A drone's folding arm is a tube, joined to its hinge yoke by a flat member on each side. Design that member; one shape should serve both sides of both arms, 240 a year. Datum: x outward along the arm, z up from where the tube's axis starts, in mm.

The tube rises at 4°. Clamps grip it 61 and 88 along its axis. On each side a clamp has an ear 8 long, 10 high and 1.9 proud, centred on the axis, and an M4 cross bolt 15.2 below it. The yoke, x = -7 to 22, takes M3 screws at (18, 15.5) and (18, -8.5), and 2.5 mm spring pins at (11.5, 19) and (11.5, -12).

Hull decks lie at z = -16.5 and 23.5, and the arm swings between them. A cover rests 14 above the tube's axis, from 73 to 99 along it. Both rotors together lift 40 N at x = 400, shared by the two members.

Each member carries 20 N at the arm's tip, which makes about 7.8 N m at the spring pins. These are 31 mm apart, so each passes on about 250 N. On a 2.5 mm pin in 2 mm sheet that is 50 MPa, which is why I choose 7075-T6, drilled and routed. The screws can then have clearance holes and simply clamp.

The plate is 37.8 mm high at the hinge, leaving 1.1 mm to each deck. Further out its top edge drops and follows the tube's 4° rise, so the cover lies flat.

The clamps' ears sit in square slots with 0.1 mm of play and relieved corners, and take the load before the M4 bolts do. The weakest section runs through the inner slot and its bolt hole, at about 22 MPa. A 22 x 20 window near mid-height costs little strength, because the edges do the bending work.

The part in build123d (millimetres):

```python
"""Root cheek, drawn flat: x runs outward along the arm, y is the brief's z, and the thickness lies along the program's z."""

import math
from build123d import *

PLATE = 2
SLOT_PLAY = 0.1
RELIEF = 1.8  # cutter relief in the corners of the square slots
M3_CLEAR = 3.3
M4_CLEAR = 4.4
PIN_D = 2.5
SIDES = (-1, 1)
DECK_Z = 120
POST_L = 40
DIHEDRAL = 4
AXIS_Z = 136.5
ROOT_MID = DECK_Z + POST_L / 2 - AXIS_Z
CLAMP_T = 8
CLAMP_TOP = 14
CLAMP_EAR = 10
ROOT_CLAMPS = (61, 88)
PINCH_Z = -15.2
YOKE_H = 37.8
YOKE_SCREWS = [(18, 12), (18, -12)]
YOKE_PINS = [(11.5, 15.5), (11.5, -15.5)]
CAP_FROM = 73


def turned(x, y, angle, about=(0, 0)):
    c, s = math.cos(math.radians(angle)), math.sin(math.radians(angle))
    return about[0] + x * c - y * s, about[1] + x * s + y * c


def risen(along, above):
    """A point of the rising tube's frame, in the level frame of its root."""
    return turned(along, above, DIHEDRAL)


def outline(points, radius, mode=Mode.ADD):
    """A polygon with rounded corners."""
    face = Face(Wire.make_polygon([Vector(p) for p in points]))
    face = face.fillet_2d(radius, face.vertices())
    add(face if face.normal_at().Z > 0 else -face, mode=mode)


def holes(points, d):
    with Locations(*points):
        Circle(d / 2, mode=Mode.SUBTRACT)


def windows(points, w, h, radius=2):
    with Locations(*points):
        RectangleRounded(w, h, radius, mode=Mode.SUBTRACT)


def square_slots(points, w, h, angle):
    """Slots with flat ends, for tabs of w by h that carry load."""
    w, h = w + SLOT_PLAY, h + SLOT_PLAY
    with Locations(*points):
        Rectangle(w, h, rotation=angle, mode=Mode.SUBTRACT)
    holes([turned(i * (w - RELIEF) / 2, j * h / 2, angle, at) for at in points for i in SIDES for j in SIDES], RELIEF)


def clamp_seats(stations, angle=0):
    """For each tube clamp, the slot for its ear and the hole for its pinch bolt."""
    square_slots([turned(x, 0, angle) for x in stations], CLAMP_T, CLAMP_EAR, angle)
    holes([turned(x, PINCH_Z, angle) for x in stations], M4_CLEAR)


low, high = ROOT_MID - YOKE_H / 2, ROOT_MID + YOKE_H / 2
with BuildPart() as plate:
    with BuildSketch():
        outline([(8, low), (66, low), risen(96, -20), risen(96, CLAMP_TOP), risen(CAP_FROM - 1, CLAMP_TOP), (66, high), (8, high)], 1.5)
        windows([(40, ROOT_MID)], 22, 20, 5)
        holes([(x, ROOT_MID + z) for x, z in YOKE_SCREWS], M3_CLEAR)
        holes([(x, ROOT_MID + z) for x, z in YOKE_PINS], PIN_D)
        clamp_seats(ROOT_CLAMPS, DIHEDRAL)
    extrude(amount=PLATE)

result = plate.part
```
